- Job: hold a pack of hard-drive disks and spacers on its hub by friction. The pack weighs 121 g and must not slip in a 250 g sideways knock; friction is 0.17 at each end face.
- Datum: the top face of the uppermost disk, and the spindle axis.
- Under that disk is a spacer of 25 to 31 mm diameter, the only place to press.
- Hub: six M2 threads on a radius of 8.3. Its face there is a 1.8° cone, 0.78 below the datum at the screws. Its rim reaches 0.05 below the datum between radii 12 and 12.5.
- A bearing sleeve of 10 mm diameter passes through the middle.
- Room: 1.7 above the datum, screw heads (0.9 high) included; radius 18.
- 7,200 rpm, 5 to 60 °C; 3,000,000 a year.

Slip sets the force: 0.121 x 250 x 9.81 / (2 x 0.17) = 870 N. I aim for 1,300 N, from a spring ring that the screws dish by 0.18 mm until it lies on the hub's 1.8° cone.

A flat 1.0 mm ring would give only about 650 N at that angle. So the section is dished: a sunk middle for the screws, a crest over the hub's rim, and a bead. This roughly doubles the stiffness and keeps the crest over 0.4 mm under the room's limit. The bead presses at a radius of 14, over the middle of the spacer.

Dishing strains the bore's edge to about 0.0314 x 0.7 / 5.05 x 200,000 = 870 MPa. Soft steel would yield, so the ring is stainless 420, formed annealed and then hardened between dies. Its holes are pierced after forming, so that they stay round and in place. The 10.1 bore centres it on the sleeve.

CAD program (OpenSCAD, mm):

```openscad
/*
Disk clamp. A spring that presses the stack with about 1300 N.

Drawn free and upside down: z runs down into the pack, and the top face of the uppermost disk is at z = 3.2.
*/

$fn = 96;

SIDES = [-1, 1];
M2_CLEAR = 2.2;
DISKS = 7;
DISK_BORE = 25;
DISK_T = 0.8;
DISK_PITCH = 2.4;
PACK_Z = 3.2;
DISK_Z = [for (i = [0 : DISKS - 1]) PACK_Z + i * DISK_PITCH];
PACK_END = DISK_Z[DISKS - 1] + DISK_T;
PACK_MID = (PACK_Z + PACK_END) / 2;
SLEEVE_D = 10;
FLANGE_D = 31;
CLAMP_T = 1;
CLAMP_Z = 2.8;
CLAMP_R = 8.3;
CLAMP_SCREWS = 6;
CLAMP_BORE = SLEEVE_D + 0.1;
BEAD_R = (DISK_BORE + FLANGE_D) / 4;
BEAD_W = 0.6;
CLAMP_FLAT_R = 10.6;
CLAMP_CREST = [12.3, 2.3];
BEND_STEPS = 12;

function unit(v) = v / norm(v);

// the bend of one skin at a corner, as points along its arc
function bend(before, corner, after, radius, side) =
    let (
        u = unit(corner - before),
        v = unit(after - corner),
        half = acos(u * v) / 2,
        inward = unit(v - u),
        center = corner + inward * radius / cos(half),
        turn = sign(inward.y),
        r = radius - side * turn * CLAMP_T / 2,
        mid = atan2(-inward.y, -inward.x)
    )
    [for (i = [0 : BEND_STEPS])
        let (a = mid + turn * half * (2 * i / BEND_STEPS - 1))
        center + r * [cos(a), sin(a)]];

// A sunk middle for the screws, a crest over the hub's rim, and a bead over the middle of the spacers.
module clamp_dish(rim_r) {
    middle = CLAMP_Z + CLAMP_T / 2;
    bead = PACK_Z - CLAMP_T / 2;
    radius = 2 * CLAMP_T;
    points = [
        [CLAMP_BORE / 2, middle],
        [CLAMP_FLAT_R, middle],
        CLAMP_CREST,
        for (side = SIDES) [BEAD_R + side * BEAD_W / 2, bead],
        [rim_r, bead - (rim_r - BEAD_R - BEAD_W / 2) / 5]
    ];
    last = len(points) - 1;

    along = unit(points[last] - points[last - 1]);
    across = [-along.y, along.x] * CLAMP_T / 2;

    // the lower and the upper skin, each from the bore to the rim
    function skin(side) = [
        points[0] + [0, side * CLAMP_T / 2],
        for (i = [1 : last - 1])
            each bend(points[i - 1], points[i], points[i + 1], radius, side),
        points[last] + side * across
    ];

    lower = skin(-1);
    upper = skin(1);
    polygon(concat(upper, [for (i = [len(lower) - 1 : -1 : 0]) lower[i]]));
}

module screw_holes() {
    for (i = [0 : CLAMP_SCREWS - 1])
        rotate(i * 360 / CLAMP_SCREWS)
            translate([CLAMP_R, 0, 0])
                cylinder(d = M2_CLEAR, h = PACK_MID);
}

difference() {
    rotate_extrude()
        intersection() {
            clamp_dish(FLANGE_D / 2 + 1);
            square([FLANGE_D / 2, PACK_MID]);
        }
    screw_holes();
}
```
